A nutrunner's socket sits on a shaft that turns with 600 Nm either way and can be pushed back 50 mm against a spring. Counted forward from the rear face of the stop washer that ends its outward travel, a bronze bush of 27.96 mm bore guides it from 3 to 33 mm, a 28 mm seal follows, the nose ends at 39.5 mm, and the socket (3/4 inch square, ISO 1174, with a cross pin) must stay 20 mm clear of the nose when pushed in. Behind the washer it is driven by an internal spline of 32 teeth, module 1, 30.2 mm bore; the driver's face stands 66 mm back and carries the 11.4 mm spring, 152 mm long at full reach, and the closed nose must breathe 31 cm³ a stroke. Yearly need: 300.

The square governs. A full 19 mm square would see 600 / (0.208 × 19³) = 420 MPa, and its holes and rounded corners raise that to an estimated 560. The holder is turned and milled from 42CrMo4 and hardened through, for a shear yield of about 800 MPa. A 1.5 mm radius ends each flat.

The shank is ground to 27.92 mm, for 0.04 mm of play in the bush. The splined head behind it is 33.8 mm across, so it stops on the washer. It is 16 mm long, which with the driver's face at 66 mm leaves exactly the 50 mm stroke.

A 12.2 mm bore, 104 mm deep, takes the spring, whole when compressed, and a 2 mm filter disc at its floor. A 5 mm hole leads on through the square, so the nose breathes through the holder.

The part in CadQuery (millimetres):

```python
"""Holder, with the square's tip at z = 0 and z running back toward the driver; the stop washer's rear face is at z = 135.5.

The stations below run the same way, with that face at -45.5.
"""

import math
import cadquery as cq


class Teeth:
    def __init__(self, module, count, shift, tip, backlash, pressure=20):
        self.module = module
        self.count = count
        self.shift = shift
        self.tip = tip
        self.backlash = backlash
        self.pressure = pressure


TRAVEL = 50
SQUARE_TIP, SQUARE_ROOT, HOLDER_SHOULDER = -181, -159, -156
PLAY = 0.04  # running and slip fits, off the shaft
LEAD = 0.5  # lead-in chamfers
SLIDE_SPLINE = Teeth(1, 32, 0, 33.8, 0.1)


def polar(radius, angle):
    return radius * math.cos(math.radians(angle)), radius * math.sin(math.radians(angle))


def counted_from(station, corners):
    """A profile given in stations, moved to the piece's own origin."""
    return [(d, x - station, *edge) for d, x, *edge in corners]


HOLDER_D = 28
BUSH_CLOSURE = 0.04  # the bush's bore closes as it is pressed in
HOLDER_SHANK_D = HOLDER_D - BUSH_CLOSURE - PLAY
STOP_X = -47
STOP_T = 1.5
SQUARE_AF, SQUARE_D, SQUARE_HOLE_D, SQUARE_HOLE_X = 19, 25, 6, -169.5  # ISO 1174 3/4 inch driving square
HEAD_FRONT = STOP_X + STOP_T
HOLDER_END = HEAD_FRONT + 16
DRIVER_X = HOLDER_END + TRAVEL
SPRING_L = 152
SPRING_BORE = 12.2
SPRING_X = DRIVER_X - SPRING_L
VENT_D = 5
FILTER_T = 2
SQUARE_R = 1.5
FILTER_X = SPRING_X - FILTER_T
HOLDER = counted_from(SQUARE_TIP, [
    (VENT_D + 1, SQUARE_TIP), (SQUARE_D, SQUARE_TIP, 2), (SQUARE_D, HOLDER_SHOULDER), (HOLDER_SHANK_D, HOLDER_SHOULDER, 1), (HOLDER_SHANK_D, HEAD_FRONT),
    (SLIDE_SPLINE.tip, HEAD_FRONT, LEAD), (SLIDE_SPLINE.tip, HOLDER_END, 1), (SPRING_BORE, HOLDER_END, 1), (SPRING_BORE, FILTER_X), (VENT_D, FILTER_X),
    (VENT_D, SQUARE_TIP + 0.9)])


def half_section(profile):
    """The half section of a turned piece, in the XZ plane, with its corners chamfered."""
    corners = [cq.Vector(d / 2, z) for d, z, *_ in profile]
    points = []
    for i, (corner, (_, _, *edge)) in enumerate(zip(corners, profile)):
        if edge:
            for neighbour in (corners[i - 1], corners[(i + 1) % len(corners)]):
                points.append(corner + (neighbour - corner).normalized() * edge[0])
        else:
            points.append(corner)
    return cq.Workplane("XZ").polyline(points).close()


def tooth_flank(teeth, radius):
    """Half the angle of an involute tooth at a radius, in degrees."""
    pressure = math.radians(teeth.pressure)
    roll = math.acos(min(1, teeth.module * teeth.count / 2 * math.cos(pressure) / radius))
    thick = math.pi / 2 + 2 * teeth.shift * math.tan(pressure) - teeth.backlash / teeth.module
    return math.degrees(thick / teeth.count + math.tan(pressure) - pressure - math.tan(roll) + roll)


def flank_radii(teeth):
    pitch = teeth.module * teeth.count / 2
    base = pitch * math.cos(math.radians(teeth.pressure))
    return max(base, pitch - (1 - teeth.shift) * teeth.module), teeth.tip / 2 + 0.1


def toothed(workplane, teeth):
    """Draws the outline of a gear with a tooth on +x."""
    low, high = flank_radii(teeth)
    flank = [(r, tooth_flank(teeth, r)) for r in (low, 0.6 * low + 0.4 * high, high)]
    root, step = teeth.module * (teeth.count / 2 - 1.25 + teeth.shift), 360 / teeth.count
    outline = workplane.moveTo(*polar(low, -flank[0][1]))
    for k in range(teeth.count):
        rising, falling = ([polar(r, k * step + side * a) for r, a in flank] for side in (-1, 1))
        following = polar(low, (k + 1) * step - flank[0][1])
        floor = polar(root, (k + 0.5) * step)
        outline = (
            outline.threePointArc(rising[1], rising[2])
            .lineTo(*falling[2])
            .threePointArc(falling[1], falling[0])
            .threePointArc(floor, following)
        )
    return outline.close()


def hob(teeth, start, end):
    """The gaps between the teeth, as a solid to cut away."""
    blank = cq.Workplane("XY", origin=(0, 0, start)).circle(teeth.tip / 2 + 1)
    return toothed(blank, teeth).extrude(end - start)


holder = half_section(HOLDER).revolve(360, (0, 0, 0), (0, 1, 0))
holder = holder.cut(hob(SLIDE_SPLINE, HEAD_FRONT - SQUARE_TIP, HOLDER_END - SQUARE_TIP))

flat = (
    cq.Workplane("XY")
    .box(SQUARE_D, SQUARE_D, 2 * SQUARE_D, centered=(False, True, False))
    .edges("|Y")
    .fillet(SQUARE_R)
    .translate((SQUARE_AF / 2, 0, SQUARE_ROOT + SQUARE_R - SQUARE_TIP - 2 * SQUARE_D))
)
for angle in range(0, 360, 90):
    holder = holder.cut(flat.rotate((0, 0, 0), (0, 0, 1), angle))

cross_hole = (
    cq.Workplane("XZ", origin=(0, 0, SQUARE_HOLE_X - SQUARE_TIP))
    .circle(SQUARE_HOLE_D / 2)
    .extrude(SQUARE_D / 2, both=True)
)
holder = holder.cut(cross_hole)

result = holder
```
